The lid over a robotic mower's controls lies in a recess and must swing up by 95° about a hidden pin, then stay there against a stop. From the pin's axis (x forward, z up, mm): the pin is 4 across and held by two lugs with 25 between them. The lid's four screw bosses, for 2.9 screws, face down at z 25, at x -73 and -60, 21 either side of the middle. The shell's ledge, which runs under the lid's front, ends in an edge at about x -45, z 25 to 28, and the link between lid and pin has to pass round it. Someone may push the open lid with 20 N at its far end, 380 from the pin. Rain gets in; the yearly number is 30,000.

A straight link would cut through the ledge, so the arm is a swan neck. Its arc has the pin as its centre and an inner radius of 55 mm, just outside the ledge's edge. As the lid turns, the arc slides past that edge with the same gap throughout. A straight leg joins the arc to the pin, and at 95° it meets the ledge and is the stop.

The push then bends the neck with 20 N × 360 mm = 7.2 N m. At 24 mm wide and about 4.3 mm thick on average, that gives some 98 MPa. Die-cast zinc carries this in a thin section that a plastic arm could not match. But the push pulls the inside corner under the foot open. A sharp notch there could more than double the stress, to the zinc's yield point of some 220 MPa, and by the formula for curved bars a 1 mm radius would still nearly double it. The corner therefore has a 2 mm radius, about half the wall, which holds the stress to some 1.6 times the neck's, or about 155 MPa. The corner between neck and leg is pressed shut, and 1 mm is enough there; it stays clear of the ledge's edge, which comes to rest on the leg some 3 mm from that corner.

The die opens along the pin, so the curved side view comes without side cores. The screw holes in the 4 mm foot are therefore slots, 3.3 mm wide at the screws and open at the sides. The casting is painted against the damp.

The part in build123d (millimetres):

```python
"""Hinge arm. A swan neck, so that the lid lifts clear of its recess; drawn about its pin, with x forward, y up and z along the pin. Its leg meets the shell's ledge when the lid is open."""

import math
from build123d import *

THIN = 2.5
SLIGHT = 0.6
HINGE_X = 242
HINGE_Z = 236
NECK_RADIUS = 55
NECK_THICK = 4.5
NECK_WIDTH = 24
NECK_LEG = 249
FOOT_COVE, LEG_COVE = 2, 1  # radii of the neck's inside corners: the push pulls the foot's open, and the ledge's edge comes near the leg's
HINGE_PIN = 4
FOOT_SCREWS, FOOT_Y, FOOT_Z, FOOT_THICK = (169, 182), 21, 261, 4
UP = Vector(0, 0, 1)
CUT, KEEP = Mode.SUBTRACT, Mode.INTERSECT


def polar(r, angle, x=0.0, y=0.0):
    return x + r * math.cos(math.radians(angle)), y + r * math.sin(math.radians(angle))


def slope(length, angle):
    return abs(length) * math.tan(math.radians(angle))


def outline(points, radius, grow=0.0, z=0.0):
    """A polygon (anticlockwise) with round corners, grown by an offset."""
    p, arcs = [Vector(x, y, z) for x, y in points], []
    for a, b, c in zip(p[-1:] + p, p, p[1:] + p[:1]):
        u, v = (b - a).normalized(), (c - b).normalized()
        m, n, turn = u.cross(UP), v.cross(UP), math.copysign(1, u.cross(v).Z)
        centre, r = b - (m + n) * (turn * radius / (1 + m.dot(n))), turn * radius + grow
        arcs.append([centre + way * r for way in (m, (m + n).normalized(), n)])
    return Face(Wire([e for arc, after in zip(arcs, arcs[1:] + arcs[:1]) for e in (Edge.make_three_point_arc(*arc), Edge.make_line(arc[2], after[0]))]))


def symmetric(half):
    """The whole polygon of a left half that is listed from the tail forward."""
    return [(x, -y) for x, y in half] + half[::-1]


def oblong(size, radius, x=0.0, y=0.0, z=0.0, grow=0.0):
    return outline(symmetric([(-size[0] / 2, size[1] / 2), (size[0] / 2, size[1] / 2)]), radius, grow).translate((x, y, z))


def section(*points):
    """A half section (radius, height) to revolve about z, or a side view (x, z). A third number rounds that corner."""
    face = Face(Wire.make_polygon([(p[0], 0, p[1]) for p in points]))
    for r, z, radius in (p for p in points if len(p) == 3):
        face = face.fillet_2d(radius, face.vertices().sort_by_distance((r, 0, z))[:1])
    return face


def block(face, top, draft=0.0):
    """A level sketch drawn up or down to a height, narrowing by the draft on its way."""
    way = Vector(0, 0, top - face.center().Z)
    face = face if face.normal_at().Z * way.Z > 0 else -face
    return Solid.extrude_taper(face, way, draft) if draft else Solid.extrude(face, way)


def waisted(d, middle, *ends):
    """A hole that two core pins form, d across where they meet."""
    low, high = ends
    return Solid.revolve(section((0, low), (d / 2 + slope(middle - low, SLIGHT), low), (d / 2, middle), (d / 2 + slope(high - middle, SLIGHT), high), (0, high)), 360, Axis.Z)


def neck_cove(r, wall, draft, arc, side):
    """Rounds the corner under a flat wall at y = wall, outside (-1) or inside (1) the neck's arc. It laps 0.05 into both and stops as much short of the neck's faces."""
    sections, half, up = [], NECK_WIDTH / 2 - 0.05, Vector(0, 1, 0)
    for z in (-half, 0, half):
        y, reach = wall + slope(z, draft) + 0.05 - r, arc + side * (slope(z, 1) + 0.05 - r)
        centre = Vector(side * math.sqrt(reach**2 - y**2), y, z)
        out = Vector(centre.X, y, 0) * (side / reach)
        a, b, c, root = [centre + way * r for way in (up, (up + out).normalized(), out, (up + out) * 2)]
        sections.append(Wire([Edge.make_three_point_arc(a, b, c), Edge.make_line(c, root), Edge.make_line(root, a)]))
    return Solid.make_loft(sections, ruled=True)


top, inner, outer = FOOT_Z - HINGE_Z, NECK_RADIUS, NECK_RADIUS + NECK_THICK
start, (back, front) = 180 - math.degrees(math.asin((top - 1) / inner)), (x - HINGE_X for x in FOOT_SCREWS)
foot = lambda end: oblong((end - back + 5, FOOT_THICK), 0.5, (end + back - 5) / 2, top - FOOT_THICK / 2)
with BuildPart() as part:
    with BuildSketch() as neck:
        Circle(outer)
        Circle(inner, mode=CUT)
        Polygon((0, 0), polar(120, start), polar(120, 200), polar(120, NECK_LEG), align=None, mode=KEEP)
        with Locations(Rot(0, 0, NECK_LEG)):
            Rectangle(outer - 0.5, NECK_THICK, align=(Align.MIN, Align.CENTER))
        Circle(HINGE_PIN / 2 + THIN)
    extrude(neck.sketch, NECK_WIDTH / 2, both=True, taper=1)
    for side in (1, -1):
        add([block(foot(polar(inner, start)[0] - 1.5), side * NECK_WIDTH / 2, SLIGHT), block(foot(front + 5), side * (FOOT_Y + 4), SLIGHT)])
        with Locations(*(Location((x, top + 1, side * FOOT_Y), (90, 0, 0)) for x in (back, front))):
            add(block(outline([(-1.6, -1.6), (1.6, -1.6), (1.9, 8), (-1.9, 8)], 1.4).rotate(Axis.Z, 90 - 90 * side), 6), mode=CUT)
    add([neck_cove(FOOT_COVE, top - FOOT_THICK, SLIGHT, outer, -1), Rot(0, 0, NECK_LEG) * neck_cove(LEG_COVE, -NECK_THICK / 2, 1, inner, 1)])
    add(waisted(HINGE_PIN + 0.15, 0, -13, 13), mode=CUT)

result = part.part
```
